- Twelve of these in each robot join thin formed ABS covers to metal plates; 2,400 a year.
- The cover's wall stands upright on the plate's edge side and leans inward by 1° as it rises.
- An M4 screw comes up through a 6 mm hole in the plate. Its axis is 9 mm from the wall's inner face, measured at the cleat's foot.
- The screw can lie 1 mm off in any direction. Tightening it must not squeeze plastic.
- At two of the places there is no screw: the part only rests on the plate and guides the cover.
- Worst load: somebody lifts the 55 kg robot by a cover held at six places, about 90 N each.
- Indoors, 10 to 35 °C; covers come off for service.

ABS bonds well to an ABS wall, so the cleat is a small ABS block glued on. I saw it from a strip that already has one face bevelled by 1°; that face then lies flat on the leaning wall, and no cleat needs milling.

It is 16 mm wide, 30 mm long and 14 mm high. The glued face is 30 × 14 = 420 mm², so 90 N gives about 0.21 MPa of shear. The screw holds 9 mm inward of that face, so the load also tries to peel it: 90 × 9 = 810 N mm over 30 × 14² / 6 = 980 mm³ is up to 0.83 MPa at its edge. A sound ABS bond carries several MPa.

A 5.6 mm hole runs right through, for a heat-set M4 brass insert with a flange. The flange bears on the plate, so the screw clamps metal to metal. Where no screw is needed, the same block goes in without its insert.

The model, in CadQuery:

```python
"""Cleat."""

import math
import cadquery as cq

DRAFT = 1  # walls of the formed shells lean in
LEAN = math.tan(math.radians(DRAFT))
CLEAT = (16, 30, 14)
CLEAT_HOLE = 9
INSERT_D = 5.6


CLEAT_SECTION = [(CLEAT_HOLE - CLEAT[0], 0), (CLEAT_HOLE, 0), (CLEAT_HOLE - CLEAT[2] * LEAN, CLEAT[2]), (CLEAT_HOLE - CLEAT[0], CLEAT[2])]


def make_cleat():
    """Bonded to a drafted wall in a fixture that copies the plate's holes; its insert's flange bears on the plate, so that no plastic is clamped"""
    return (
        cq.Workplane("XZ")
        .polyline(CLEAT_SECTION)
        .close()
        .extrude(CLEAT[1] / 2, both=True)
        .faces("<Z")
        .workplane(origin=(0, 0, 0))
        .hole(INSERT_D)
    )


result = make_cleat()
```
